- What it does: carries a toothed-belt idler on a door drive and lets a fitter set the belt's tension.
- Datum: the outer face of a 4 mm aluminium wall with an M4 thread. The part stands on this face.
- Idler: 8 mm bore with its own ball bearings, hub from 0.2 to 13.6 mm out.
- An M4 x 20 button-head screw, head 7.6 mm across, clamps the part from outside.
- The idler's centre must shift at least 0.8 mm either way along the belt.
- The fitter holds the setting with a spanner while tightening the screw.
- Load: up to 140 N across the idler, acting 7 mm from the wall.
- Indoors; 12,000 a year.

Turning a bush about an off-centre screw shifts the idler without a slot or slide. The bore is 1 mm off centre, so the idler moves 1 mm each way and the belt's path changes by up to 2 mm each way.

The shank is 7.95 mm for the idler's 8 mm bore. Its length of 13.8 mm leaves the hub 0.2 mm free at each end when the screw is tight. With a 4.1 mm bore, the thinnest wall is 7.95/2 − 1 − 2.05 = 0.9 mm. Clamped to the wall, the shank sees less than 30 MPa from 140 N at 7 mm.

It is turned from 13 mm hexagon bar, so the 2 mm head keeps the bar's own flats for the spanner. Free-cutting steel suits 12,000 small turned parts a year. The bore is drilled in a jig after parting off, then the part is tumbled and zinc plated.

The part in CadQuery (millimetres):

```python
"""Eccentric."""

import math
import cadquery as cq

SHAFT_D = 8
ECCENTRIC, ECCENTRIC_L, ECCENTRIC_HEAD = 1, 13.8, 2

ECCENTRIC_D, ECCENTRIC_FLATS, ECCENTRIC_BORE = SHAFT_D - 0.05, 13, 4.1

bush = (
    cq.Workplane("XY")
    .circle(ECCENTRIC_D / 2)
    .extrude(ECCENTRIC_L)
    .faces("<Z")
    .edges()
    .chamfer(0.3)
    .faces(">Z")
    .workplane(origin=(0, 0, 0))
    .polygon(6, 2 * ECCENTRIC_FLATS / math.sqrt(3))
    .extrude(ECCENTRIC_HEAD)
    .faces(">Z")
    .workplane(origin=(ECCENTRIC, 0, 0))
    .hole(ECCENTRIC_BORE)
)

result = bush
```
